The operator of a waterjet reads its pressure from a gauge high on the machine's cable mast. This part holds the gauge and a tube tee beside it.

Datum: the right edge of the mast's level top plate, 6 mm thick, at its upper face. The part can be welded only to this edge, over at most 200 mm front to back.

- Gauge: centre 174 right and 160 below; body 156 across, bezel 196; three M5 screws on a 178 circle; 1.4 kg; faces front.
- Tee: centre 29 right and 40 below; 44 square; two M5 screws on a diagonal, 28 apart each way; 0.4 kg; on the front.
- Nuts can be reached from behind.
- The mast moves with the carriage, which starts sideways at up to 11 m/s²; damp air.
- 100 a year.

The gauge hangs well to the side of the only edge that can hold it, so the part is an upright face with a flange along its top for the weld. One bend in 6 mm S235 makes both.

The face is 310 wide and 298 high. The flange goes 75 back, level with the mast's top. Panel, gauge and tee weigh about 6.2 kg and bend the joint by 8.9 N m; a sideways start at 11 m/s², acting 120 below the flange, adds 8.1. The flange's end, 75 x 6, has a modulus of 450 mm³, so it sees about 38 MPa. That is the weakest place, and the reason for a flange of this depth. What sets the thickness is that starts to the left and to the right swing the stress, and a butt weld bears only about 50 MPa of swing without end. A 3 mm sheet would make a lighter panel, but its swing would be 2 x 5.3 N m / 112 mm³, or 95 MPa: the weld could crack in time and drop the gauge. So the sheet is 6 mm thick, like the mast's plate, and is welded right through. The swing is 2 x 8.1 N m / 450 mm³, or 36 MPa, and still only 43 MPa if just the 63 mm that lie flat behind the bend are counted.

Whoever lists the gauge's screws is asked for M5 x 20 in place of M5 x 16: bezel, sheet and lock nut take 5 + 6 + 6.2, or 17.2 mm. The tee's M5 x 40 are long enough, at 26 + 6 + 6.2, or 38.2 mm.

A 160 hole clears the gauge's body by 2 all round and stays hidden under the bezel. Five 5.5 holes take gauge and tee with through screws and lock nuts, which stay tight on a moving mast and save tapping. All are cut by laser before bending.

The model, in CadQuery:

```python
"""Gauge panel. Its origin is the gauge's middle, on its front."""

from math import cos, radians, sin, sqrt
import cadquery as cq

CLEAR = {3: 3.4, 4: 4.5, 5: 5.5, 6: 6.6, 8: 9, 10: 11, 12: 13.5}
TRAY_Z = 2220
MAST_X = 228
MAST_W = 156
MAST_T = 6  # the panel's sheet too, which is butt-welded to the mast's plate right through
GAUGE_X = 480
GAUGE_Z = 3010
GAUGE_D = 196
GAUGE_PCD = 178
GAUGE_PANEL = 310
TEE_AT = (-145, 120)
TEE_SCREWS = 28
X_CHAIN = (200, 60, 90, 475)
X_CHAIN_LOW = TRAY_Z + X_CHAIN[1] / 2
X_CHAIN_HIGH = X_CHAIN_LOW + 2 * X_CHAIN[3]
MAST_TOP = X_CHAIN_HIGH - X_CHAIN[1] / 2


def ring(d, angles, at=(0, 0)):
    """Points on a bolt circle, at the given angles or so many evenly."""
    angles = [(k + 0.5) * 360 / angles for k in range(angles)] if isinstance(angles, int) else angles
    return [(at[0] + d / 2 * cos(radians(a)), at[1] + d / 2 * sin(radians(a))) for a in angles]


left, top, t = MAST_X + MAST_W / 2 - GAUGE_X, MAST_TOP - GAUGE_Z, MAST_T
bottom = -GAUGE_D / 2 - 40

# bent sheet, with an inside radius of t
plate = (
    cq.Workplane("YZ")
    .workplane(offset=left)
    .moveTo(0, bottom)
    .lineTo(0, top - 2 * t)
    .tangentArcPoint((2 * t, top), relative=False)
    .lineTo(75, top)
    .lineTo(75, top - t)
    .lineTo(2 * t, top - t)
    .tangentArcPoint((t, top - 2 * t), relative=False)
    .lineTo(t, bottom)
    .close()
    .extrude(GAUGE_PANEL)
)

holes = (
    cq.Workplane("XZ")
    .circle((GAUGE_D - 36) / 2)
    .pushPoints(ring(GAUGE_PCD, 3) + ring(TEE_SCREWS * sqrt(2), (135, 315), TEE_AT))
    .circle(CLEAR[5] / 2)
    .extrude(-t)
)

result = plate.cut(holes)
```
